Design the outer skin of a seven-key keypad, the surface that gloved fingers press and that is wiped with 70% ethanol.

Measure in mm from the middle key's centre, in the key plane. It lies in a recess 0.6 deep, on a bonded layer 0.3 thick. The recess has sides from (±66.2, -42) to (±74.7, 32), its front edge bowed to -53.2 and its rear edge to 22.2.

Under it are snap domes, 12 across, whose tops stand 0.5 above the bonded layer. They are at x -50, -25, 0, 25, 50 on y 0, and at x ±12.5 on y -26. Each moves 0.5 when pressed. The layer leaves the skin free over 22 round each dome.

The leftmost key, at x -50, is the one used most and should be the easiest to find. A press may take up to 5 N in all, and the dome's click must still be felt. Yearly need: 6,000.

The skin has to bend at every press, resist ethanol and have no holes. PET film does this. At 0.254 mm it is thick enough to be embossed hot, and with the 0.3 mm layer it fills 0.554 of the 0.6 mm recess, so its edge lies just below the surface round it.

Each key is an oval raised by 0.5 mm, so its underside just meets the dome and there is no slack before the click. The oval's wall slopes in by 0.8 mm over that height, which lets the film form over the tool and release from it. The leftmost key is 18 x 13 mm and the other six are 15 x 11.5, so a gloved finger can tell it apart.

The keys are formed first and the outline is trimmed afterwards, so that the edge stays true to the keys. The outline leaves 0.2 mm to the recess, with corners of 2 mm radius.

The model, in CadQuery:

```python
"""Overlay."""

import cadquery as cq

FILM = 0.254
EMBOSS = 0.5
OVERLAY_REAR, OVERLAY_REAR_MID, OVERLAY_FRONT, OVERLAY_FRONT_MID = (74.5, 32), 22, (66, -42), -53
KEY_PITCH, KEY_ROW = 25, -26
KEYS = [(k * KEY_PITCH, 0) for k in range(-2, 3)] + [(side * KEY_PITCH / 2, KEY_ROW) for side in (-1, 1)]
KEY_SIZES = [(18, 13)] + [(15, 11.5)] * 6


def left(point):
    return (-point[0], point[1])


def key_emboss(at, size, lift=0):
    w, h = size
    rx, ry = w / 2 + 0.3 * lift, h / 2 + 0.3 * lift
    return (
        cq.Workplane("XY", origin=(at[0], at[1], lift))
        .ellipse(rx, ry)
        .workplane(offset=EMBOSS)
        .ellipse(rx - 0.8, ry - 0.8)
        .loft(ruled=True)
    )


result = (
    cq.Workplane("XY")
    .moveTo(*left(OVERLAY_FRONT))
    .threePointArc((0, OVERLAY_FRONT_MID), OVERLAY_FRONT)
    .lineTo(*OVERLAY_REAR)
    .threePointArc((0, OVERLAY_REAR_MID), left(OVERLAY_REAR))
    .close()
    .extrude(FILM)
    .edges("|Z")
    .fillet(2)
)

for at, size in zip(KEYS, KEY_SIZES):
    result = result.union(key_emboss(at, size, FILM)).cut(key_emboss(at, size))
```
